The lid closes a toy quadcopter's 16 g battery pack and holds the pack in the craft until a child takes it out by hand. From the middle of the lid's underside: it is welded to an ABS case of 24.4 x 41.2 mm with 1.05 mm walls, which has a rib on each side at y = -13 that stands in to x = ±10.3 and up to -2.2; inside, a board's top lies at -1.4, and a soft pad on the cell, 17 x 19 mm centred at y = -6.5, has its free top at -2.0 and must be lightly squeezed. A 6.6 x 4 mm connector rises through at (2.4, 15.5), and the craft's deck is 2.4 mm up. Beside the pack, in gaps 12.2 mm wide centred at y = -1.5, the craft offers two ledges with edges at x = ±15.2 and tops at -9.8; the floor is at -18. Drops from 1 m; 200,000 yearly.

I hang the latches from the lid, because that gives them length to bend. Each arm is 11 mm wide and 1.4 thick, with a barb that holds 0.6 mm of ledge. Bending by 0.6 mm over 9.8 mm strains the root by 1.5 x 1.4 x 0.6 / 9.8² = 1.3 %, acceptable for ABS, and the inner corner is rounded by 0.7 mm. A ramp above the barb lets the pack click in. Below it the arm runs on to -16.3 as a ribbed finger tab, with a lip to pull on.

Under the 1 mm plate, a lip 1.3 mm deep locates the lid in the case with 0.1 mm of play and keeps the board down. Two ribs reach to -2.45 and squeeze the cell's pad by 0.45 mm. One stands at y = 0.5, the other at y = -11. At y = -13 the ends of the latter, at x = ±10.5, would land on the case's ribs and hold the lid 0.25 mm off the rim; at y = -11 it clears them by 1.1 mm and still presses on the pad. The connector's hole is 0.15 mm clear on each side.

It is injection moulded in ABS to weld to the case. Barbs, ribs and lips are undercuts, so the mould has a slide on each side.

The model, in CadQuery:

```python
"""Battery lid."""

import math
import cadquery as cq

WALL = 1
FIT = 0.1
ROOT_R = 0.3
FRAME_Z = 7  # underside of the craft's frame, above the floor
LEDGE_T = 1.2
LEAD_IN = 0.3
POWER_AT = (2.4, 13)
POWER_BODY = (6.6, 4)
CELL = (20, 38, 7.5)
PACK_W, PACK_L, PACK_R, PACK_Y, PACK_Z, CASE_H, CASE_WALL, PACK_DRAFT = 24.4, 41.2, 2.2, -2.5, 6, 12, 1.05, 0.6
CELL_PAD = (17, 19, 1.5)
CELL_PAD_SQUEEZE = 0.45
CELL_RIB_Y = (-11, 0.5)  # the first stands clear of the case's ribs at y = -13
CELL_Z, LID_Z, LID_LIP = PACK_Z + WALL, PACK_Z + CASE_H, 1.3
PACK_SOCKET_AT = (POWER_AT[0], POWER_AT[1] - PACK_Y)
LATCH_X = 15
LATCH_Y = -4
LATCH_W = 11
LATCH_T = 1.4
LATCH_END = 1.7
BARB, BARB_RAMP, GRIP_LIP, GRIP_RIB = 0.8, 2.5, (2.2, 1.1), 0.5
CATCH_Z = FRAME_Z + LEDGE_T


def lean(height, draft):
    return abs(height) * math.tan(math.radians(draft))


def prism(w, l, r, at, z0, z1, draft):
    """w x l with corners r at z0, drawn up or down to z1. It narrows by the draft, or widens if that is negative."""
    if draft < 0:
        more = lean(z1 - z0, -draft)
        return prism(w + 2 * more, l + 2 * more, r and r + more, at, z1, z0, -draft)
    outline = cq.Sketch().rect(w, l)
    if r:
        outline = outline.vertices().fillet(r)
    plane = cq.Plane((*at, z0), (1, 0, 0), (0, 0, math.copysign(1, z1 - z0)))
    return cq.Workplane(plane).placeSketch(outline).extrude(abs(z1 - z0), taper=draft)


def latches():
    """Two arms hang from the lid. Each has a barb with a ramp above it, and below it a ribbed finger tab that ends in a lip to pull on."""
    catch, end, inner = CATCH_Z - LID_Z, LATCH_END - LID_Z, LATCH_X - LATCH_T
    ribs = [(LATCH_X + out, end + GRIP_LIP[1] + up + rise) for up in (2.3, 1.1) for out, rise in ((0, 0.45), (GRIP_RIB, 0.1), (GRIP_RIB, -0.1), (0, -0.45))]
    arm = (
        cq.Workplane("XZ", origin=(0, LATCH_W, 0))
        .polyline([
            (LATCH_X - 4.5, 0), (LATCH_X - 4.5, WALL), (LATCH_X - 3.5, LATCH_T), (LATCH_X - LEAD_IN, LATCH_T), (LATCH_X, LATCH_T - LEAD_IN),
            (LATCH_X, catch + BARB_RAMP), (LATCH_X + BARB, catch + 0.4), (LATCH_X + BARB, catch), (LATCH_X, catch), *ribs,
            (LATCH_X, end + GRIP_LIP[1] + 0.2), (LATCH_X + GRIP_LIP[0], end + GRIP_LIP[1]), (LATCH_X + GRIP_LIP[0], end + LEAD_IN), (LATCH_X + GRIP_LIP[0] - LEAD_IN, end),
            (inner + lean(end, PACK_DRAFT), end), (inner, 0),
        ])
        .close()
        .extrude(2 * LATCH_W)
        .edges(cq.selectors.NearestToPointSelector((inner, 0, 0)))
        .fillet(LATCH_T / 2)  # it bends here
    )
    tip, top = LATCH_W / 2 - lean(end, PACK_DRAFT), LATCH_W / 2 - lean(LATCH_T, 3)
    front = (
        cq.Workplane("YZ")
        .polyline([(-tip, end), (tip, end), (LATCH_W / 2, 0), (top, LATCH_T), (-top, LATCH_T), (-LATCH_W / 2, 0)])
        .close()
        .extrude(2 * LATCH_X)
        .edges("|X")
        .edges("<Z")
        .fillet(0.6)
    )
    return arm.intersect(front).mirror("YZ", union=True)


def make_battery_lid():
    """Its origin is the middle of its underside."""
    lip_w, lip_l = PACK_W - 2 * (CASE_WALL + FIT), PACK_L - 2 * (CASE_WALL + FIT)
    lid = (
        cq.Workplane("XY")
        .rect(PACK_W, PACK_L)
        .extrude(WALL)
        .edges("|Z")
        .fillet(PACK_R)
        .faces(">Z")
        .edges()
        .chamfer(LEAD_IN)
    )
    # The lip locates it for welding and keeps the protection board on its ribs; two ribs hold the cell down.
    lid = lid.union(prism(lip_w, lip_l, PACK_R - 1, (0, 0), 0, -LID_LIP, 1))
    lid = lid.cut(prism(lip_w - 2 * WALL, lip_l - 2 * WALL, 0.6, (0, 0), 0, -LID_LIP, -1))
    x, y = (lip_w - WALL) / 2, (lip_l - WALL) / 2
    lid = lid.edges(cq.selectors.BoxSelector((-x, -y, -FIT), (x, y, FIT), boundingbox=True)).fillet(ROOT_R)
    for rib_y in CELL_RIB_Y:
        lid = lid.union(prism(lip_w - WALL, WALL, 0, (0, rib_y), 0, CELL_Z + CELL[2] + CELL_PAD[2] - CELL_PAD_SQUEEZE - LID_Z, 1))
    lid = lid.union(latches().translate((0, LATCH_Y - PACK_Y, 0)))
    # The socket stands off centre, so the pack goes in one way only.
    return lid.cut(prism(POWER_BODY[0] + 3 * FIT, POWER_BODY[1] + 3 * FIT, 0.4, PACK_SOCKET_AT, WALL, 0, -3))


result = make_battery_lid()
```
